Over the inlet of a turbopump stands a round cage, lined with wire cloth that catches debris. The cloth has to be held against the inside of the cage at three upright ribs. Design the piece that backs it at one rib; 120 are needed a year.

- Heights count from the cage's foot. The wall is 2.5 mm thick and 45.5 mm in inside radius; the cloth adds 0.4 mm.
- Each rib has three countersunk holes, at 8, 30 and 52 mm, for stainless M2 x 5 screws put in from outside with their heads flush.
- The windows beside the ribs run from 8 to 53 mm high. The narrowest rib is 8 mm wide outside and about 4.5 mm at its inner face.
- The cage's roof begins at 54.5 mm.
- The pump's rotor spins straight below, so nothing small may come loose, also when the cage is taken apart for cleaning. The cage only rests in its seat over the 60 mm inlet, and lifts off.
- It works in high vacuum.

Three screws need three threads behind the cloth. Loose nuts could drop into the pump, so one strip carries all three. With its screws out the strip is loose too, and would pass the inlet: the cage must be lifted off first and taken apart on the bench.

It is 2 mm thick. A 5 mm screw spends 2.5 in the wall, 0.4 in the cloth and 0.1 in the hollow behind a flat strip, and the last 2 mm fill the thread: five turns of M2, with no tip standing out. The flat strip touches the curved cloth along both long edges, but only at its ends is the wall behind them. Along the windows they overhang the narrowest rib by 0.75 mm a side. There the middle screw has to bend the strip by 0.04 mm, which takes under 100 N, and the rib's own inner edges then grip the cloth in two lines.

At 6 mm wide there are 2 mm of metal on each side of a thread, and the strip covers under 1 mm of window beside the rib. It runs from 6 to 54 mm, past both ends of the windows, and fits either way up. The countersunk heads fix its height, so it stops 0.5 mm short of the roof: a strip that reached up to 54.5 mm would have no play there, and the least error in its length or its holes would make it foul. Beyond each outer thread 1 mm of metal is left, enough for screws that only hold cloth.

The blank is laser cut from 304 sheet, then drilled and tapped. It is left bare: zinc gives off vapour when it gets warm in a vacuum. Silver would do, but a trace of vacuum grease on the screws is cheaper. They need one or the other, as bare stainless threads can seize on each other.

CAD program (CadQuery, mm):

```python
"""Mesh strip, drawn lying flat: y is the height over the cage's foot, and z points out to the cloth."""

import cadquery as cq

CAGE_SCREWS = (8, 30, 52)
STRIP_W = 6
STRIP_T = 2

result = (
    cq.Workplane("XY")
    .moveTo(0, (CAGE_SCREWS[0] + CAGE_SCREWS[-1]) / 2)
    .rect(STRIP_W, CAGE_SCREWS[-1] - CAGE_SCREWS[0] + 2 * 2)  # stops 0.5 short of the cage's roof
    .extrude(STRIP_T)
    .cut(
        cq.Workplane("XY")
        .pushPoints([(0, z) for z in CAGE_SCREWS])
        .circle(2 / 2)
        .extrude(STRIP_T)
    )
)
```
